This is the middle section of a micro servo's housing, between two covers. It holds the motor, the lower output bearing and the position sensor. Datum: centre of its underside, z up.

- Covers meet it at z 0 and 14.8, outline 23 x 12 mm; it locates both, against inner walls at y ±5.15 and, lengthwise, against faces at x ±8.8 in the upper cover and at x -7.65 and 1.65 in the lower.
- Motor: 10 mm across, 12 long, axis x 5.35, front face z 11.2, pilot 3.48 across and 2 high. It sheds 0.85 W for good.
- Bearing: 6 mm outside, 2.5 wide, axis x -5.9, top at z 13.5; only its outer ring may be touched below.
- Sensor: 7 x 8 mm, corner radius 1.8, same axis, top at z 10.2; must not turn. Its legs and the lead need free room below.
- Gear pin: 1 mm, x -0.2, foot at z 11.6.
- Gears run above z 13.5, up to 4.65 mm from the bearing's axis and 4.5 mm from the pin's.
- Four 1.2 mm screws pass at x ±10.2, y ±4.7.
- Lead: leaves through the end at x -11.5, its middle at y 0, z -0.8, in a rubber strain relief. The relief's neck is 5 mm wide and reaches up to z 0.575 when free, and must be squeezed down to z 0.45; its bead, behind the wall, reaches z 1.45.
- Air up to 50 C; 30,000 a year.

Heat and bearing fits decide this part. Aluminium 6061-T6 carries the motor's 0.85 W outward, and milling from bar gives the bores their fits. The grooves run right round the case, so an extrusion would not form them, and a die that opened sideways for them would need extra cores for the bores.

The motor's bore is 10.05, for a thin bond. Five grooves, 0.6 deep and 1.1 wide, add about 390 mm² of surface. Beside the motor they leave 0.375 mm of wall. At the corners they open the screw holes, which do not lead into the gear room.

The bearing is pressed into a 5.995 bore against a shoulder with a 4.2 hole, clear of the inner ring. The sensor's pocket has flats that stop it turning. The pin's hole is 1.005 wide and blind; its drill point ends level with the roof of the motor's bore, just beside it. Lips 0.5 high, with 0.05 play a side, locate both covers.

The part in build123d (millimetres):

```python
"""Middle case."""

from build123d import *

LENGTH = 23.0
WIDTH = 12.0
BEVEL = 0.7
BOTTOM_H = 3.2
MIDDLE_H = 14.8
SCREW_X, SCREW_Y = 10.2, 4.7
CORNERS = [(i * SCREW_X, j * SCREW_Y) for i in (-1, 1) for j in (-1, 1)]
SCREW_HOLE = 1.5
LEAD_IN = 0.2
PLAY = 0.05                                         # added to the sensor's length and width for its pocket
MODULE = 0.3
MOTOR_TEETH = 8
FIRST_WHEEL_TEETH, PAIR_TEETH = 29, 38              # the three meshes between pin and output have the same sum
OUTPUT_X = -5.9
PIN_X = OUTPUT_X + MODULE * PAIR_TEETH / 2
MOTOR_X = PIN_X + MODULE * (MOTOR_TEETH + FIRST_WHEEL_TEETH) / 2
PIN_D = 1.0
FINE_PRESS = 0.005
PUSH_FIT = 0.005
WHEEL_ROOM = 4.8                                    # radius left round the gears on the bearing's axis
GROOVES, GROOVE_FIRST, GROOVE_PITCH, GROOVE_W, GROOVE_DEPTH, GROOVE_R = 5, 2.5, 2.4, 1.1, 0.6, 2.0
DECK_H, RECESS_R, RECESS_END = 13.5, 4.7, 3.5       # gear deck
LIP_H, LIP_OUT = 0.5, 5.1                           # locating lips
TOP_LIP, BOTTOM_LIP = (-8.75, 8.75), (-7.6, 1.6)
BAY_X, BAY_W, BAY_R, BAY_H = (-10.1, -0.3), 9.2, 2.6, 8.5      # room for the board's parts and the lead's slack
MOTOR_BORE, MOTOR_ROOF = 10.05, 11.2
PIN_HOLE_DEPTH = 2.0                                # blind, beside the motor's bore; without the drill point
MOTOR_PILOT_D = 3.5
LOWER_BEARING = (1.5, 6.0, 2.5)
POT_L = 7.0
POT_W = 8.0
POT_R = 1.8
POT_ROOF = 10.2
SENSOR_HOLE = 4.2                                   # the shoulder round it touches only the lower bearing's outer ring
LEAD_Z = 2.4                                        # from the underside of the bottom cover, which is BOTTOM_H high
NECK_W = 5.0
NECK_H = 2.5
UP = (Align.CENTER, Align.CENTER, Align.MIN)
DOWN = (Align.CENTER, Align.CENTER, Align.MAX)


def level(z):
    return Plane.XY.offset(z)


def bevelled(bevel=BEVEL, z=0.0):
    """The case's outline."""
    with BuildSketch(level(z)) as outline:
        Rectangle(LENGTH, WIDTH)
        chamfer(outline.vertices(), bevel)
    return outline.sketch


def rims(part, d, z=None):
    """The circular edges of one diameter, all or at one height."""
    return [e for e in part.edges().filter_by(GeomType.CIRCLE) if abs(2 * e.radius - d) < 0.002 and (z is None or abs(e.arc_center.Z - z) < 0.002)]


with BuildPart() as case:
    extrude(bevelled(), amount=MIDDLE_H)
    # Cooling grooves; at the corners they lay the case screws bare
    with BuildSketch(*(level(GROOVE_FIRST + k * GROOVE_PITCH) for k in range(GROOVES))):
        Rectangle(LENGTH + 1, WIDTH + 1)
        RectangleRounded(LENGTH - 2 * GROOVE_DEPTH, WIDTH - 2 * GROOVE_DEPTH, GROOVE_R, mode=Mode.SUBTRACT)
    extrude(amount=GROOVE_W, mode=Mode.SUBTRACT)
    for z, (start, end), inside in ((MIDDLE_H, TOP_LIP, RECESS_R), (-LIP_H, BOTTOM_LIP, BAY_W / 2)):
        with BuildSketch(level(z)):
            with Locations(*(((start + end) / 2, side * (LIP_OUT + inside) / 2) for side in (-1, 1))):
                SlotOverall(end - start, LIP_OUT - inside)
        extrude(amount=LIP_H)
    with BuildSketch(level(DECK_H)):
        with Locations(((OUTPUT_X + RECESS_END) / 2, 0)):
            SlotCenterToCenter(RECESS_END - OUTPUT_X, 2 * RECESS_R)
    extrude(amount=MIDDLE_H - DECK_H, mode=Mode.SUBTRACT)
    with Locations((OUTPUT_X, 0, DECK_H)):
        Cylinder(WHEEL_ROOM, MIDDLE_H + LIP_H - DECK_H, align=UP, mode=Mode.SUBTRACT)
    with BuildSketch():
        with Locations((sum(BAY_X) / 2, 0)):
            RectangleRounded(BAY_X[1] - BAY_X[0], BAY_W, BAY_R)
    extrude(amount=BAY_H, mode=Mode.SUBTRACT)
    # The pocket's flats key the potentiometer
    with BuildSketch(level(BAY_H)):
        with Locations((OUTPUT_X, 0)):
            RectangleRounded(POT_L + PLAY, POT_W + PLAY, POT_R)
    extrude(amount=POT_ROOF - BAY_H, mode=Mode.SUBTRACT)
    with Locations((MOTOR_X, 0, 0)):
        Cylinder(MOTOR_BORE / 2, MOTOR_ROOF, align=UP, mode=Mode.SUBTRACT)
        Cylinder(MOTOR_PILOT_D / 2, DECK_H, align=UP, mode=Mode.SUBTRACT)
    with Locations((OUTPUT_X, 0, DECK_H)):
        CounterBoreHole(SENSOR_HOLE / 2, (LOWER_BEARING[1] - FINE_PRESS) / 2, LOWER_BEARING[2], DECK_H - POT_ROOF)
    with Locations((PIN_X, 0, DECK_H)):
        Cylinder((PIN_D + PUSH_FIT) / 2, PIN_HOLE_DEPTH, align=DOWN, mode=Mode.SUBTRACT)
    with Locations((PIN_X, 0, DECK_H - PIN_HOLE_DEPTH)):
        Cone(0, (PIN_D + PUSH_FIT) / 2, 0.3, align=DOWN, mode=Mode.SUBTRACT)
    with Locations(*CORNERS):
        Cylinder(SCREW_HOLE / 2, MIDDLE_H, align=UP, mode=Mode.SUBTRACT)
    chamfer(rims(case, MOTOR_BORE, 0) + rims(case, LOWER_BEARING[1] - FINE_PRESS, DECK_H), LEAD_IN)
    chamfer(rims(case, PIN_D + PUSH_FIT, DECK_H), LEAD_IN)
    # Upper part of the strain relief's notch
    with Locations((-LENGTH / 2, 0, 0)):
        Box(2 * BAY_R, NECK_W, LEAD_Z + NECK_H / 2 - BOTTOM_H, align=UP, mode=Mode.SUBTRACT)

result = case.part
```
